Rotor shaft of a hollow motor that turns a robot's tool. Heights in mm from the motor housing's mounting face, up positive.

- A 16 mm tool shaft slides and turns inside it.
- Two 20 x 27 x 4 bearings: at 3 to 7, floating, and at 21 to 25, fixed and pressed on.
- A glued magnet ring, 22 mm bore and 11 mm long, lies between them.
- A glued resolver rotor, 20 mm bore, reaches from 25 to 32.
- The gear's input hub, 20 mm bore, reaches from −11 to 3, with an M3 set screw at −8.75.
- An oil seal's lip, 19.4 mm free diameter, runs at about −14 and is pushed on from below.
- The nut of the tool shaft begins at −18.
- Duty: 5,100 rpm, 0.96 N m peak, 32 N thrust.
- 1,200 a year.

Between a 16 mm shaft inside and 20 mm bearings outside there are only 2 mm for clearance and wall. A 17 mm bore gives 0.5 mm of air all round and leaves a 1.5 mm wall, so the piece is steel, turned in one chucking to keep everything concentric.

A 23.5 mm collar, 1 mm high, stands on the lower bearing and carries the magnets. Above it the 22 mm magnet seat ends in a shoulder for the upper bearing. That journal is 0.012 mm over size for the press fit, while the lower one is plain 20 mm, so it slides into its bearing when the rotor is lowered into the housing. The collar and the input hub then hold that bearing's inner ring between them, and its outer ring floats in the housing.

The set screw bears on a flat 0.4 mm deep, which leaves 1.1 mm of wall.

The seal turns the other way at 170 rpm and rubs at 5.5 m/s, so its track is hardened; C45 allows that locally. Both journals are ground. The lower end tapers at 30° to 18 mm, so it enters the 19.4 mm lip and opens it. The shaft ends at −17, 1 mm above the nut.

The part in build123d (millimetres):

```python
"""Hollow shaft."""

import math
from types import SimpleNamespace as Sizes
from build123d import *

def polar(r, angle, about=(0, 0)):
    return about[0] + r * math.cos(math.radians(angle)), about[1] + r * math.sin(math.radians(angle))


def circle_of(pcd, count, start=0):
    return [polar(pcd / 2, start + 360 * k / count) for k in range(count)]


GEAR20 = Sizes(cup=50.2, spline_d=77, spline_h=8, lip=(80, 2.5), spigot=56, spigot_bore=49.6, ring_bore=53, land=68, race=63, outer=84,
               inner_pcd=62, inner_bolts=16, dowel_r=35, outer_pcd=76, outer_bolts=12, brim_bore=66, brim_ring=(68, 1))
GEAR17 = Sizes(cup=42.8, spline_d=66, spline_h=6.5, ring_bore=45, land=58, race=55, outer=74,
               inner_pcd=52, inner_bolts=8, dowel_r=26, outer_pcd=68, outer_bolts=8, brim_bore=58, brim_ring=(60, 1))
BRIM_T = 2.5
GEAR_GAP = 0.5
RING_W = 15
for unit in (GEAR20, GEAR17):
    unit.height = unit.spline_h + RING_W + GEAR_GAP + BRIM_T
    unit.inner_holes, unit.inner_dowel = circle_of(unit.inner_pcd, unit.inner_bolts, 180 / unit.inner_bolts), (unit.dowel_r, 0)
    unit.outer_holes, unit.outer_dowel = circle_of(unit.outer_pcd, unit.outer_bolts), polar(unit.outer_pcd / 2, 180 / unit.outer_bolts)
HOUSING_H = 23
STATOR_SEAT = 7
THIN_BEARING = (20, 27, 4)
BEARING_PRESS = 0.012
SHIELD_H, ROLL_SPIGOT = 4, 1.5
ROLL_CAP_H = 7
ROLL_CAP_TOP = 1.5
RETAINER = Sizes(outside=45.6, t=0.8, squeeze=0.3, room=0.5)
RESOLVER_H = 6
QUILL_BORE, QUILL_SEAT, QUILL_COLLAR = 17, 22, 23.5
QUILL_COLLAR_H, QUILL_END, QUILL_FLAT = 1, -17, 9.6
QUILL_FLAT_W = 4
ROLL_HUB_H = 4.5
SEAL_LEAD_IN = Sizes(d=18, angle=30)  # the hollow shaft's end, which opens the seal's lip
UP = (Align.CENTER, Align.CENTER, Align.MIN)


def half_section(*corners):
    """The sketch of a round piece, from its corners as (diameter, z)."""
    with BuildSketch(Plane.XZ) as sketch:
        with BuildLine():
            Polyline(*[(d / 2, z) for d, z in corners], close=True)
        make_face()
    return sketch.sketch


def block(size, at, mode=Mode.ADD):
    with Locations(at):
        Box(*size, align=UP, mode=mode)


ROLL_CAP_Z = HOUSING_H + SHIELD_H
RETAINER_Z = ROLL_CAP_Z - ROLL_SPIGOT + RETAINER.squeeze - RETAINER.t
UPPER_BEARING, RESOLVER_Z = RETAINER_Z - THIN_BEARING[2], ROLL_CAP_Z + ROLL_CAP_H - ROLL_CAP_TOP - RESOLVER_H
QUILL_TOP, ROLL_SET_SCREW_Z = RESOLVER_Z + RESOLVER_H + 0.5, -GEAR17.spline_h - ROLL_HUB_H / 2
QUILL_JOURNALS = (THIN_BEARING[0], THIN_BEARING[0] + BEARING_PRESS)  # the upper one is m5


def quill_section(stock=0):
    """The outside of the hollow rotor shaft, from its lower end up, with stock on the journals."""
    c, collar_top, (lower, upper) = 0.3, STATOR_SEAT + QUILL_COLLAR_H, (d + stock for d in QUILL_JOURNALS)
    cone = (lower - SEAL_LEAD_IN.d) / 2 / math.tan(math.radians(SEAL_LEAD_IN.angle))
    return [(SEAL_LEAD_IN.d, QUILL_END), (lower, QUILL_END + cone), (lower, STATOR_SEAT), (QUILL_COLLAR, STATOR_SEAT), (QUILL_COLLAR, collar_top),
            (QUILL_SEAT, collar_top), (QUILL_SEAT, UPPER_BEARING - c), (QUILL_SEAT - 2 * c, UPPER_BEARING), (upper, UPPER_BEARING),
            (upper, QUILL_TOP - c), (upper - 2 * c, QUILL_TOP)]


with BuildPart() as shaft:
    revolve(half_section(*quill_section(), (QUILL_BORE, QUILL_TOP), (QUILL_BORE, QUILL_END)), Axis.Z)
    block((2, QUILL_SEAT, QUILL_FLAT_W), (QUILL_FLAT + 1, 0, ROLL_SET_SCREW_Z - QUILL_FLAT_W / 2), Mode.SUBTRACT)  # for the wave generator's set screw

result = shaft.part
```
